Two things turn about one axis at each side of a toy robot's torso, and one bush has to carry both. Datum: the outer face of the torso's side.

The side wall is 1.6 mm thick above the axis and 1.3 mm below it, with a 21.55 mm hole and two opposite keys, 3 mm wide, reaching in to a radius of 9.8 mm. Through the middle passes the shoulder's hub, 19.0 to 19.2 mm thick; it turns more than a full turn and can press sideways with about 20 N. Outside the wall hangs the robot's nose cover, with a 23.8 mm bore from 0.3 to 4.2 mm out, chamfered 0.4 mm at its outer mouth. It swings 115° and must stay where it is left, braked by a 21 x 1.5 mm O-ring. Ribs on the shoulder sweep past 5.4 mm out.

The bush goes in from outside, after the nose and before the shoulder. It runs dry apart from grease on the ring. 40,000 a year.

Acetal slides well on the hub without oil, and at this volume it is moulded. The hub's 20 N over 19.4 mm x about 6 mm is under 0.2 MPa on average.

The bore is 19.4 mm. A 21.4 mm spigot fills the torso's hole and leaves a 1 mm wall. Two slots, 3.2 mm wide, take the keys; without them the nose's drag could turn the bush in the wall, and the ring would brake nothing.

The same 21.4 mm neck runs on to 2.7 mm outside the wall and is the seat of the O-ring. Between neck and nose there are 1.2 mm for a 1.5 mm cord, a squeeze of a fifth. Beyond it a 23.6 mm journal carries the nose with 0.2 mm of play. Between the chamfers only 0.8 mm of it bears, so its wear needs watching.

A 26 mm rim keeps the nose on. It ends at 5.2 mm, just under the shoulder's ribs, which hold the bush in with no screw.

CAD program (CadQuery, mm):

```python
"""Nose bush. Carries the shoulder's hub inside and the nose outside; z = 0 is the torso's side. The shoulder keeps it in"""

import cadquery as cq

WALL = 1.6  # shells
TORSO_HALF = 37
HUB_BORE = 19.4
NOSE_HALF = 40.4
NOSE_PAD, BUSH_D, BUSH_KEY = 0.8, 21.4, 3  # the nose's side is thicker by the pad round the bush, which is keyed into the torso
NOSE_BORE = 23.8
BUSH_NECK, BUSH_END = 2.7, NOSE_HALF + NOSE_PAD + 1 - TORSO_HALF  # from the torso's side

bore_r, r, journal, rim_z = HUB_BORE / 2, BUSH_D / 2, NOSE_BORE / 2 - 0.1, BUSH_END - 0.9
spigot = [(bore_r, -WALL), (r - 0.3, -WALL), (r, 0.3 - WALL), (r, BUSH_NECK), (journal - 0.3, BUSH_NECK), (journal, BUSH_NECK + 0.3), (journal, rim_z)]
rim = [(journal + 1.2, rim_z), (journal + 1.2, BUSH_END), (bore_r + 0.3, BUSH_END), (bore_r, BUSH_END - 0.3)]
bush = cq.Workplane("XZ").polyline(spigot + rim).close().revolve(360, (0, 0, 0), (0, 1, 0))

keyway = cq.Workplane("XY", origin=(0, 0, -WALL)).rect(24, BUSH_KEY + 0.2).extrude(WALL + 0.3)
bush = bush.cut(keyway)

result = bush
```
